A short antenna mast needs a level place on a sloping fender. Distances are in mm, out from the vehicle's centreline, ahead of its mid-length and up from the ground.

The mast stands on the vehicle's right, with its axis 598 out and 460 ahead. Its foot is a plate 194 wide and 176 long with four M8 bolts on an 80 mm square, and must stand level at a height of 600. An 8 mm plate with the threads is welded below your part, across its full width.

The fender's upper face is 541 high at 620 ahead and rises 9 degrees toward the rear. It reaches from the hull's side wall, at 470 out, to 745 out. That wall starts 545 ahead; in front of it the hull narrows, to 462 out at 570 ahead, and the fender follows it. A name plate of 224 x 42 goes on the front, 570 ahead, with four M5 screws 204 x 26 apart, centred 595 out and 573 high.

The mast weighs 10 kg, with its centre 400 above the foot; count on 3 g sideways. One per vehicle, 50 a year.

The part is a wedge: a level top whose skirts follow the slope of the fender. Folded from one piece of 2 mm S235, it welds to fender and hull and is painted with them.

Side loads give 10 kg x 3 g x 0.4 m = 118 N m, or about 0.74 kN in each of two bolts 80 mm from the other pair. The threaded plate below takes that, so the sheet is only clamped and has four 9 mm holes.

The top reaches from the hull's side to 718 mm out. It starts 570 mm ahead and runs back 309 mm, to where it meets the rising fender, so it needs no rear wall. Its first 25 mm stand clear of the hull, which narrows there. The slot is 8 mm wide at the front flange, too wide to weld, so the weld to the hull starts 545 ahead; the slot stays open and drains the hollow under the step.

The front flange goes down about 50 mm to the fender, and has four holes for pressed-in M5 nuts for the name plate.

The outer flange tapers with the slope, from 46 to 11 mm below its bend. It ends there, 85 mm short of the rear edge, because what would follow is too low to fold.

CAD program (build123d, mm):

```python
"""Mast step, drawn in its place on the vehicle: x is across, with the vehicle's right at -x; ahead is -y; z is up from the ground."""

import math
from build123d import *

def cos(degrees):
    return math.cos(math.radians(degrees))


def tan(degrees):
    return math.tan(math.radians(degrees))


SKIN = 2
GAP = 0.1  # left at welded edges
CLEAR = {3: 3.4, 4: 4.5, 5: 5.5, 6: 6.6, 8: 9, 10: 11, 12: 13.5, 20: 20.5}  # clearance holes by thread
CLINCH = {4: (5.4, 7.9, 2), 5: (6.4, 8.7, 2), 6: (8.7, 11, 4)}  # self-clinching nuts: hole, body, height
HULL_X = 470
FENDER_START = (-620, 539)
FENDER_SLOPE = 9
BOX_X = 718  # outer face of the step
STEP_Y, STEP_Z, STEP_SIDE = -570, 600, 220
FACE_X = 595
FACE_ZS = (573, 708)
FACE_SCREWS = [(x, z) for x in (-102, 102) for z in (-13, 13)]
MAST = (-598, -460)
MAST_BOLTS = [(x, y) for x in (-40, 40) for y in (-40, 40)]


def hinge_line(flat, a, b, angle, t, radius=None):
    """The axis of a fold along a to b, at the rim of a flat that lies to the right of that line; a positive angle folds up."""
    r, start, end = radius or t, flat.from_local_coords(a), flat.from_local_coords(b)
    return Axis(start + flat.z_dir * (t + r if angle > 0 else -r), (end - start) * math.copysign(1, angle))


def beyond(flat, a, b, angle, t, radius=None):
    """The plane of the flange behind that fold: x runs from a to b, y away from the fold."""
    start, end = flat.from_local_coords(a), flat.from_local_coords(b)
    corner = Vertex(start).rotate(axis := hinge_line(flat, a, b, angle, t, radius), abs(angle))
    return Plane(Vector(corner), x_dir=end - start, z_dir=flat.z_dir.rotate(Axis((0, 0, 0), axis.direction), abs(angle)))


def fold(flat, a, b, angle, t, radius=None):
    """Adds that fold to the piece, and gives the plane of its flange."""
    rim = [flat.from_local_coords((*p, z)) for p, z in ((a, 0), (b, 0), (b, t), (a, t))]
    add(Solid.revolve(Face(Wire.make_polygon(rim)), abs(angle), hinge_line(flat, a, b, angle, t, radius)))
    return beyond(flat, a, b, angle, t, radius)


def seat(at, way, x=None):
    """A place whose z points that way."""
    return Plane(at, x_dir=x, z_dir=way).location


def fender_z(y):
    """Height of a fender's upper face."""
    return FENDER_START[1] + SKIN / cos(FENDER_SLOPE) + (y - FENDER_START[0]) * tan(FENDER_SLOPE)


def fender_step(holes=()):
    """A level step on the slope of the fender."""
    top, inner, outer, start = Plane.XY.offset(STEP_Z - SKIN), HULL_X + GAP, BOX_X - 2 * SKIN, STEP_Y + 2 * SKIN
    end = FENDER_START[0] + (STEP_Z - SKIN - GAP - fender_z(FENDER_START[0])) / tan(FENDER_SLOPE)
    drop = lambda y: STEP_Z - 2 * SKIN - GAP - fender_z(y)
    with BuildPart() as part:
        with BuildSketch(top):
            Polygon((inner, start), (outer - 2, start), (outer - 2, start + 2), (outer, start + 2), (outer, start + STEP_SIDE), (outer - 3, start + STEP_SIDE),
                    (outer - 3, end), (inner, end), align=None)
            for spot in holes:
                with Locations(spot):
                    Circle(CLEAR[8] / 2, mode=Mode.SUBTRACT)
        extrude(amount=SKIN)
        with BuildSketch(fold(top, (outer - 2, start), (inner, start), -90, SKIN)):
            Rectangle(outer - 2 - inner, drop(STEP_Y + SKIN), align=Align.MIN)
        extrude(amount=SKIN)
        with BuildSketch(fold(top, (outer, start + STEP_SIDE), (outer, start + 2), -90, SKIN)):
            Polygon((0, 0), (STEP_SIDE - 2, 0), (STEP_SIDE - 2, drop(start + 2)), (0, drop(start + STEP_SIDE)), align=None)
        extrude(amount=SKIN)
        with Locations(*[seat((FACE_X + x, STEP_Y, FACE_ZS[0] + z), (0, -1, 0)) for x, z in FACE_SCREWS]):
            Hole(CLINCH[5][0] / 2, SKIN)
    return part.part


part = fender_step([(-MAST[0] + x, MAST[1] + y) for x, y in MAST_BOLTS])

with BuildPart() as mirrored:
    add(mirror(part, Plane.YZ, mode=Mode.PRIVATE))

result = mirrored.part
```
